Design the rail from which a 25 kg inspection robot hangs in a damp tunnel. We need 100 a year, each 1,400 mm long. Heights are from the running surface, lengths from the front end.

- Four 60 mm wheels, two on each side, run 16 to 40 mm from the centre plane, with 97 N each.
- Guide rollers press on two upright edges 80 mm apart; their 10 mm wide tyres run from 0.2 to 10.2 mm below the surface.
- Sprung rollers press upward on a flat 6 mm below the surface, up to 23 mm from the centre.
- Limit magnets 10 mm wide and a 9 mm tag are glued to the same flat on one side, 27.5 to 37.5 mm from the centre.
- Two hangers bear on top at +78 mm, at 190 and 1,310 mm, each with two M6 screws 44 mm apart across the rail, whose ends reach down through their nuts to +62.8 mm.
- Joint plates: M6 through the middle at +54 mm, 20 and 60 mm from each end.
- End buffers: M10 through the middle at +30 mm, at 130 and 1,370 mm.

The section is constant and everything else is holes, so I extrude it in 6063-T6, saw it, drill it and anodise it against the damp.

An I-section puts the running flange under the wheels and leaves the web free for joint plates and buffers. The web and both flanges are 6 mm. The upper flange is 72 mm wide, enough for the hanger screws, and its underside is 72 mm above the running surface, so the wheels clear it by 12 mm, and the ends of the hanger screws by 2.8 mm. The 3 mm root radii end 6 mm from the centre, well inside the wheels.

A 6 mm flange edge would carry little more than half of each guide tyre. A lip of 2 × 5 mm under each edge makes it 11 mm high. A groove 3 mm wide and 1 mm deep, 25 mm from the centre on each side, parts the sprung rollers' track from the magnets; between it and the lip's root are 11 mm of flat for them.

With I about 1.6 million mm⁴, 245 N in the middle of the 1,120 mm span bends it 245 × 1120³ / (48 × 69,000 × 1.6 million) = 0.06 mm.

The part in OpenSCAD (millimetres):

```openscad
// Rail. x runs across it, y along it from the front end at -960, and z up, with the running surface at 50.

$fn = 96;

RAIL_Z = 44;
RAIL_W = 80;
RAIL_H = 84;
RAIL_T = 6;
RAIL_TOP_W = 72;
RAIL_LIP = [2, 5];  // under each edge of the lower flange, so that the guide tyres bear with their whole width
RAIL_GROOVE_X = 25;
RAIL_GROOVE = [3, 1];
RAIL_FRONT = -960;  // one length of the route
RAIL_REAR = 440;
FISHPLATE_PITCH = 40;
FISHPLATE_Z = 104;
STOP_Y = [-830, 410];
HANGER_Y = [-770, 350];
HANGER_BOLT_X = 22;
WHEEL_D = 60;
TREAD_Z = RAIL_Z + RAIL_T;
WHEEL_Z = TREAD_Z + WHEEL_D / 2;
CLEAR_6 = 6.6;
CLEAR_10 = 11;
FISHPLATE_ROW = [for (k = [0:3]) (k - 1.5) * FISHPLATE_PITCH];
eps = 0.01;

module fillet_inner(r) {
    offset(r = -r) offset(delta = r) children();
}

module fillet_outer(r) {
    offset(r = r) offset(delta = -r) children();
}

module lower_flange() {
    translate([-RAIL_W / 2, 0]) square([RAIL_W, RAIL_T]);
}

module rail_section() {
    difference() {
        fillet_outer(0.5) {
            // web and flanges
            fillet_inner(3) {
                lower_flange();
                translate([-RAIL_T / 2, 0]) square([RAIL_T, RAIL_H]);
                translate([-RAIL_TOP_W / 2, RAIL_H - RAIL_T]) square([RAIL_TOP_W, RAIL_T]);
            }
            // lips
            fillet_inner(0.5) {
                lower_flange();
                for (x = [-RAIL_W / 2, RAIL_W / 2 - RAIL_LIP[0]])
                    translate([x, -RAIL_LIP[1]]) square([RAIL_LIP[0], RAIL_LIP[1] + 1]);
            }
        }
        for (x = [-RAIL_GROOVE_X, RAIL_GROOVE_X])
            translate([x, 0]) scale([RAIL_GROOVE[0] / 2, RAIL_GROOVE[1]]) circle(r = 1);
    }
}

difference() {
    translate([0, RAIL_REAR, RAIL_Z])
        rotate([90, 0, 0])
            linear_extrude(height = RAIL_REAR - RAIL_FRONT) rail_section();

    // stops
    for (y = STOP_Y)
        translate([0, y, WHEEL_Z])
            rotate([0, 90, 0]) cylinder(d = CLEAR_10, h = 2 * RAIL_T, center = true);

    // hanger bolts
    for (y = HANGER_Y, x = [-HANGER_BOLT_X, HANGER_BOLT_X])
        translate([x, y, RAIL_Z + RAIL_H - RAIL_T - 1])
            cylinder(d = CLEAR_6, h = RAIL_T + 1 + eps);

    // splice holes
    for (y = FISHPLATE_ROW)
        translate([0, (y > 0 ? RAIL_FRONT : RAIL_REAR) + y, FISHPLATE_Z])
            rotate([0, 90, 0]) cylinder(d = CLEAR_6, h = RAIL_T + 2, center = true);
}
```
